An electric screwdriver moves up and down 80 mm at 300 mm/s, pushed by an air cylinder. You design the piece that joins guide, cylinder and driver flange.

Datum is the bit's axis, with y to the rear and z up from the driver's mounting face. Two guide blocks present their faces at y 45, centred on x 0 at z 17.5 and 57.5. Each has M3 threads 20 mm apart across and 15 mm up, 3.5 deep. The driver is 55 mm square and stands in front, its back at y 27.5. Its flange comes up against z 0 with M4 screws at x ±21, y 37, and must return to the same place after removal; 3 mm dowels fit at x ±15, y 37. The piston rod comes down at x 35, y 39, with 16 mm of M6 thread that ends at z 63 and a locknut 3 mm high.

The rod pushes with 56 N, and the bit reacts with 50 N and 1.8 N m. 200 pieces a year.

Between the guide blocks and the driver there are 17.5 mm. The plate takes 16 of them and leaves the driver 1.5 mm. It is 55 mm wide at its foot, 50 above that and 75 high, so both blocks are fully backed.

The rod pushes 35 mm beside and 39 mm behind the bit's axis, which loads each block, 40 mm apart, with 49 N sideways and 55 N fore and aft. An ear 10 mm thick at the top right takes the M6 thread. At its root the stress is 56 N x 12.5 mm over 267 mm³, under 3 MPa. The locknut sits on top of it.

The block screws are sunk 9 mm, clear of the driver. The 7 mm left under their heads lets M3 x 10 screws enter the blocks by 3 mm, short of the 3.5 mm threads' end.

The bottom edge has two M4 threads and two blind reamed dowel seats. Everything is milled from 6061 in two set-ups, with the cross holes drilled in a jig, then tumbled and anodised with the fits masked.

CAD program (build123d, mm):

```python
"""Driver carriage. Rides on the two blocks; the piston rod is screwed into its ear."""

from collections import namedtuple
from math import radians, tan
from build123d import *

UP = (0, 0, 1)
DOWN = (0, 0, -1)
RIGHT = (1, 0, 0)
FRONT = (0, -1, 0)
REAR = (0, 1, 0)
CUT = Mode.SUBTRACT
PITCH = {3: 0.5, 4: 0.7, 5: 0.8, 6: 1, 8: 1.25, 10: 1.5}
TAP_DRILL = {3: 2.5, 4: 3.3, 5: 4.2, 6: 5, 8: 6.8, 10: 8.5}
CLEARANCE = {3: 3.4, 4: 4.5, 5: 5.5, 6: 6.6, 8: 9}
COUNTERBORE = {3: 6, 4: 8, 5: 9.5, 6: 11}
drill_point = 140
Screws = namedtuple("Screws", "head d length places")
Dowels = namedtuple("Dowels", "d length seat places")


def frame(origin, x=RIGHT, z=UP):
    return Plane(origin, x_dir=x, z_dir=z).location


def aimed(point, way):
    """The place at a point whose z axis runs along way."""
    return frame(point, REAR if abs(way[0]) > 0.5 else RIGHT if way[0] == 0 else Vector(REAR).cross(Vector(way)), way)


def screws(head, d, length, frames, points, way=UP):
    """A pattern of like screws: the points under their heads in each frame, and the way that the heads face."""
    return Screws(head, d, length, [f * aimed(p, way) for f in (frames if isinstance(frames, list) else [frames]) for p in points])


def dowels(d, length, seat, frames, points, way=UP):
    """Dowel pins ISO 2338: the points where they stand on a joint face, and the way that they stand out of the piece in which they sit so deep."""
    return Dowels(d, length, seat, screws("pin", d, length, frames, points, way).places)


def grid(xs, ys, zs):
    return [(x, y, z) for x in xs for y in ys for z in zs]


def pair(half, middle=0):
    return (middle - half, middle + half)


Guide = namedtuple("Guide", "w h pitch seat block_w block_h block_len holes depth")
MGN12 = Guide(12, 8, 25, 3.5, 27, 13, 35, (15, 20), 3.5)
seat_t = 6
x_pose = -11
z_foot = 397
z_back_y = 596
z_carriage_len = 75
z_rail_x = -17
z_rail_mid = 125.5
z_pose = 5
z_at = Pos(x_pose, z_back_y - seat_t, z_foot)
z_axis = z_at * frame((z_rail_x, 0, z_rail_mid), DOWN, FRONT)
z_carriage_at = z_axis * Pos(-z_pose, 0, 0)
z_leg_len = 50
slide_t = 12
slide_y = z_back_y - seat_t - z_leg_len - slide_t
plate_t = 8
plate_y = slide_y - plate_t
head_rail_z = 487.5
bit_y = 462
driver_w = 55
driver_z = 430
bracket_t, bracket_h, bracket_back_t = 10, 75, 16
cylinder_x = 35
cylinder_y = 501
piston_rod_d = 6
head_axis = frame((x_pose, plate_y, head_rail_z), DOWN, FRONT)
driver_at = Pos(x_pose, bit_y, driver_z)
bracket_rear = plate_y - MGN12.block_h - bit_y
head_carriage_at = head_axis * Pos(head_rail_z - driver_z - bracket_h / 2, 0, 0)


def blocks_at(carriage, guide, length):
    return [carriage * Pos(u, 0, 0) for u in pair((length - guide.block_len) / 2)]


def block_screws(carriage, guide, length):
    return screws("cap", 3, 10, blocks_at(carriage, guide, length), grid(pair(guide.holes[0] / 2), pair(guide.holes[1] / 2), [guide.block_h + 10.5 - guide.depth]))


z_block_screws, head_block_screws = (block_screws(c, MGN12, z_carriage_len) for c in (z_carriage_at, head_carriage_at))
flange_screws = screws("cap", 4, 20, driver_at, grid(pair(21), [bracket_rear - bracket_back_t / 2], [-bracket_t]), DOWN)
flange_dowels = dowels(3, 12, 5, driver_at, grid(pair(15), [bracket_rear - bracket_back_t / 2], [0]), DOWN)


def shape(points, holes=()):
    """A sketch inside these corners; a third number rounds that corner."""
    with BuildSketch() as sketch:
        with BuildLine():
            Polyline(*(p[:2] for p in points), close=True)
        make_face()
        for x, y, r in (p for p in points if len(p) > 2):
            fillet(sketch.vertices().sort_by_distance((x, y, 0))[0], r)
        for hole in holes:
            add(shape(hole), mode=CUT)
    return sketch.sketch


def prism(outline, axis, span, mode=Mode.ADD, holes=()):
    """Extrudes an outline over a span of that axis. The outline is (y, z) along x, (x, z) along y, (x, y) along z."""
    plane = {"x": Plane.YZ.offset(span[0]), "y": Plane.XZ.offset(-span[0]), "z": Plane.XY.offset(span[0])}[axis]
    extrude(plane * shape(outline, holes), amount=span[1] - span[0], dir={"x": RIGHT, "y": REAR, "z": UP}[axis], mode=mode)


def barrel(d, length, *points, way=UP, mode=Mode.ADD):
    """A cylinder that starts at each point and runs along way."""
    with Locations(*(aimed(p, way) for p in points or [(0, 0, 0)])):
        Cylinder(d / 2, length, align=(Align.CENTER, Align.CENTER, Align.MIN), mode=mode)


def revolved(profile, places=None, mode=Mode.ADD):
    """Revolves (radius, z) about the z axis of each place."""
    solid = Solid.revolve((Plane.XZ * shape(profile)).face(), 360, Axis.Z)
    with Locations(*(places or [Location()])):
        add(solid, mode=mode)


def seen_from(origin, places):
    return [origin.inverse() * p for p in places]


def clearance(origin, *patterns, sunk=0):
    """Clearance holes for these screws in the piece that stands at origin: countersunk for sunk heads, or counterbored so deep."""
    for head, d, length, places in patterns:
        r, wide = CLEARANCE[d] / 2, d + 0.25 if head == "button" else COUNTERBORE.get(d, 0) / 2
        mouth = [(1.12 * d, 0), (r, r - 1.12 * d)] if head == "sunk" else [(wide, sunk), (wide, 0), (r, 0)] if sunk else [(r, 0)]
        revolved([(0, sunk), *mouth, (r, -length), (0, -length)], seen_from(origin, places), CUT)


def tapped(origin, *patterns, through=0):
    """Tapped holes for these screws: blind, with the thread two pitches past the tip and the drill two more, or so much longer."""
    for _, d, length, places in patterns:
        thread, r = length + 2 * PITCH[d], TAP_DRILL[d] / 2
        drilled = thread + 2 * PITCH[d]
        end = [(d / 2, -length - through), (0, -length - through)] if through else [(d / 2, -thread), (r, -thread), (r, -drilled), (0, -drilled - r / tan(radians(drill_point / 2)))]
        revolved([(0, 0), (d / 2, 0), *end], seen_from(origin, places), CUT)


def dowel_seats(origin, *patterns):
    """Blind reamed holes, a millimetre deeper than the pins sit."""
    for d, _, seat, places in patterns:
        revolved([(0, 0), (d / 2, 0), (d / 2, -seat - 1), (0, -seat - 1 - d / 2 / tan(radians(drill_point / 2)))], seen_from(origin, places), CUT)


half, ear = driver_w / 2, cylinder_x + 8
with BuildPart() as part:
    prism([(-half, 0), (half, 0), (half, 20), (half - 5, 28, 6), (half - 5, bracket_h - bracket_t, 3.5), (ear, bracket_h - bracket_t), (ear, bracket_h), (-half, bracket_h)], "y", (bracket_rear - bracket_back_t, bracket_rear))
    barrel(piston_rod_d, bracket_t, (cylinder_x, cylinder_y - bit_y, bracket_h), way=DOWN, mode=CUT)
    clearance(driver_at, head_block_screws, sunk=9.5)
    tapped(driver_at, flange_screws)
    dowel_seats(driver_at, flange_dowels)

result = part.part
```
